- Collects the earth connections of a switchgear panel and passes them to the station's earth.
- Worst case: 0.87 × 25 kA = 21.8 kA for 4 s.
- Datum, in mm: x from the panel's middle. The part lies level against an upright steel stand, between side walls at x ±395.
- The stand has M12 studs at x ±360, in one panel also at x 320. Each has a weld collar at its root, 13.5 across and 4 high, which narrows to 12 over its last millimetre.
- Either end must accept the station's earth as a 40 mm bar end of DIN 43673: holes of 13.5, the first 20 from the end, the next 40 further on.
- A link to the next panel goes onto an end stud.
- Leads from cable screens and surge arresters arrive at x -210, 0 and 210, on M8 bolts. The stand has 11 mm holes behind these.
- Damp room, -5 to 40 °C; 400 a year.

Fault current sets the section. A flat copper bar of 40 x 8 mm has 320 mm², so 21,750 A make 68 A/mm². Beside a stud hole 194 mm² are left, and the density there is 112 A/mm² over a few millimetres. A short-time test has to confirm this.

Flat bar comes in this section, so it is only sawn to 760 mm, drilled and tapped in a jig, and tinned. The tin keeps the bolted joints from tarnishing in damp air.

- **Ends:** holes of 13.5 mm at x ±360 and ±320 make both ends a standard bar end. The same holes go over the stand's studs, so one bar fits either panel. But a station bar gets only one of its two bolts where the stand has no stud at x ±320, since no bolt head fits between bar and stand. Only one panel has such a stud, and at one end, so the stand's designer is asked for M12 studs at x ±320 on every stand.
- **Countersinks:** on the back, each of these holes opens to 22 mm. Without that the bar would ride on the weld collars and not lie on the stand. At 20 mm a collar would have less than 0.2 mm of play all round, and a stud welded further off its place would still lift the bar. At 22 mm it has 1 mm, more than the 0.75 mm that the stud's thread has in its hole.
- **Leads:** three M8 threads go right through. The 8 mm of copper give a full diameter of thread, and no nut has to be held behind the bar.

The part in CadQuery (millimetres):

```python
"""Earth bar."""

import cadquery as cq

POLE_PITCH = 210
PHASES = {"A": -POLE_PITCH, "B": 0, "C": POLE_PITCH}
M12_CLEAR = 13.5
COLLAR_SINK = 22
EARTH_W = 40
EARTH_T = 8
EARTH_STUD_X = (-360, 360)
STRAP_X = EARTH_STUD_X[1] - 40
EARTH_BAR_HOLES = [(x, 0) for x in (*EARTH_STUD_X, -STRAP_X, STRAP_X)]


def phase_row(v=0):
    return [(x, v) for x in PHASES.values()]


def make_earth_bar():
    """Both ends are a bar end 40 of DIN 43673."""
    return (
        cq.Workplane("XY")
        .box(2 * EARTH_STUD_X[1] + EARTH_W, EARTH_W, EARTH_T, centered=(True, True, False))
        .faces("<Z")
        .workplane(origin=(0, 0, 0))
        .pushPoints(EARTH_BAR_HOLES)
        .cskHole(M12_CLEAR, COLLAR_SINK, 90)  # clears the weld collars of the studs
        .pushPoints(phase_row())
        .hole(8)  # M8, for the cable screens and arresters
    )


result = make_earth_bar()
```
